In a robot mower that owners hose down, the keypad's cable drops from the deck through a window in the flat lid of the electronics housing, and this part keeps water out of the joint round that window. A rib under the deck, 2.4 mm wide at its tip, follows a rounded rectangle of 81 x 76 mm (middle line, 7 mm corners) and ends 2.0 mm above the lid, give or take 0.5 mm; inside it, on the same centre, a lip 1.2 mm high and 72.6 x 67.6 mm over its outside stands on the lid. The deck is screwed down once and lifted only for repair, the joint sees sun heat, frost and water jets, and 60,000 are needed a year.

The joint closes on a narrow rib with a gap that may vary by 0.5 mm, so the seal has to be soft and thick rather than precise. Closed-cell foam does this without a groove and takes up no water. I make it 3 mm thick. At the nominal 2 mm gap it is squeezed by a third; at 2.5 mm by 17 %, and at 1.5 mm by half.

The ring is 8 mm wide, 89 x 84 mm outside and 73 x 68 mm inside. With the rib on its middle line, 2.8 mm of foam lies on either side, which allows for a deck that sits slightly off. The inside clears the lid's lip by 0.2 mm all round, so the lip places the ring while the deck comes down. At 1.2 mm the lip stays below the squeezed foam.

It is a flat shape of constant thickness, so a steel-rule die cuts it from sheet in one stroke, with no mould to pay for.

The part in build123d (millimetres):

```python
"""Panel gasket, unsqueezed, with its underside on the lid at z = 0.

x runs forward and y left from the middle of the mower's rear axle, so the ring's centre is at (260.5, 77).
"""

from build123d import *

FOAM = (3, 2, 8)            # closed-cell gaskets: thickness, as squeezed, width
PANEL_ROOM = (220, 301, 39, 115, 7)
CUT = Mode.SUBTRACT


def panel(box, z=0, grow=0, plane=Plane.XY):
    """A rectangle x0, x1, y0, y1 with round corners, grown on all sides."""
    x0, x1, y0, y1, r = box
    with BuildSketch() as sketch:
        with Locations(((x0 + x1) / 2, (y0 + y1) / 2)):
            RectangleRounded(x1 - x0 + 2 * grow, y1 - y0 + 2 * grow, max(r + grow, 0.5))
    return plane.offset(z) * sketch.face()


free, _, width = FOAM
with BuildPart() as gasket:
    extrude(panel(PANEL_ROOM, 0, width / 2), free)
    extrude(panel(PANEL_ROOM, 0, -width / 2), free, mode=CUT)

result = gasket.part
```
